- Closes the coil heads at each end of a fan motor's stator against the rotor that spins round them. Datum: the stator's middle, on its axis.
- Stands on an insulating disc, 68.8 mm across, at 29 mm. A collar, 40.4 mm across at its tip, rises to 42 mm.
- With both covers on, the finished stator is dipped in varnish, which binds them to it.
- Coil heads reach 41 mm and 32.3 mm radius.
- Sixteen paper wedges, 6.5 mm wide with their outer face at 32.7 mm radius, end at 40.5 mm and must not creep out.
- Rotor: bore 70.6 mm, closed end at 43.5 mm.
- Rear end only: leads emerge between 25 and 29 mm radius, over 14° of arc. A thermal switch, 6.5 mm radially by 15 mm and 4 mm high, lies on the heads at 27 mm radius, 70° from the first lead, anticlockwise seen from the inlet.
- Heads may reach 150 °C; some air should reach the front ones.
- 40,000 a year, two per motor.

There are only 2.5 mm between the coil heads and the rotor's closed end, so the cover's end wall is 1 mm and leaves 1.5 mm of running room. Glass-filled PPS is stiff enough at that thickness and stands 150 °C.

The shape is a shallow cap. Its 40.6 mm bore centres on the collar and its skirt stands on the disc. The varnish holds it there. The skirt is 68.8 mm across at the foot, 0.9 mm inside the rotor's bore, and narrows by 0.25 mm a side toward the end wall. That taper is the draft, and the mould parts at the skirt's edge. The end wall stops the wedges after 0.5 mm of travel, and the skirt lies just outside them.

Two windows of 8 × 20 mm are centred at 27 mm radius, 70° apart. One passes the leads, the other the thermal switch with 0.75 mm to spare on each side radially. Turned over, the same cover fits the front, where the windows let air in. One mould therefore makes both ends.

The part in CadQuery (millimetres):

```python
"""Winding cover. Its windows pass the leads and the protector at the rear, and air at the front."""

import cadquery as cq

STACK_L = 56
STATOR_D = 70
WALL = 1
HEAD_H = 12
HEAD_FOOT = STACK_L / 2 + WALL  # from the middle of the stack
HEAD_END = HEAD_FOOT + HEAD_H
DISC_R = STATOR_D / 2 - 0.6
HEAD_IN_R = 20.5
LEAD_R, LEAD_ANGLE, PROTECTOR_ANGLE = 27, 90, 160
WINDOW = (8, 20)


def turned(*corners):
    """A solid of revolution about Z from corners (r, z) or (r, z, fillet radius)."""
    points = [corner[:2] for corner in corners]
    section = cq.Sketch().polygon(points + points[:1])
    for r, z, radius in (corner for corner in corners if len(corner) == 3):
        section = section.reset().vertices(cq.selectors.NearestToPointSelector((r, z, 0))).fillet(radius)
    return cq.Workplane("XZ").placeSketch(section.reset()).revolve(360, (0, 0, 0), (0, 1, 0))


inner, top = HEAD_IN_R - 0.2, DISC_R - 0.25
cover = turned((inner, HEAD_END), (top - WALL, HEAD_END, 0.3), (DISC_R - WALL, HEAD_FOOT), (DISC_R, HEAD_FOOT),
               (top, HEAD_END + WALL, WALL + 0.3), (inner, HEAD_END + WALL))

window = (
    cq.Workplane("XY")
    .box(*WINDOW, WALL, centered=(True, True, False))
    .edges("|Z")
    .fillet(2)
    .translate((LEAD_R, 0, HEAD_END))
)
for angle in (LEAD_ANGLE, PROTECTOR_ANGLE):
    cover = cover.cut(window.rotate((0, 0, 0), (0, 0, 1), -angle))

result = cover
```
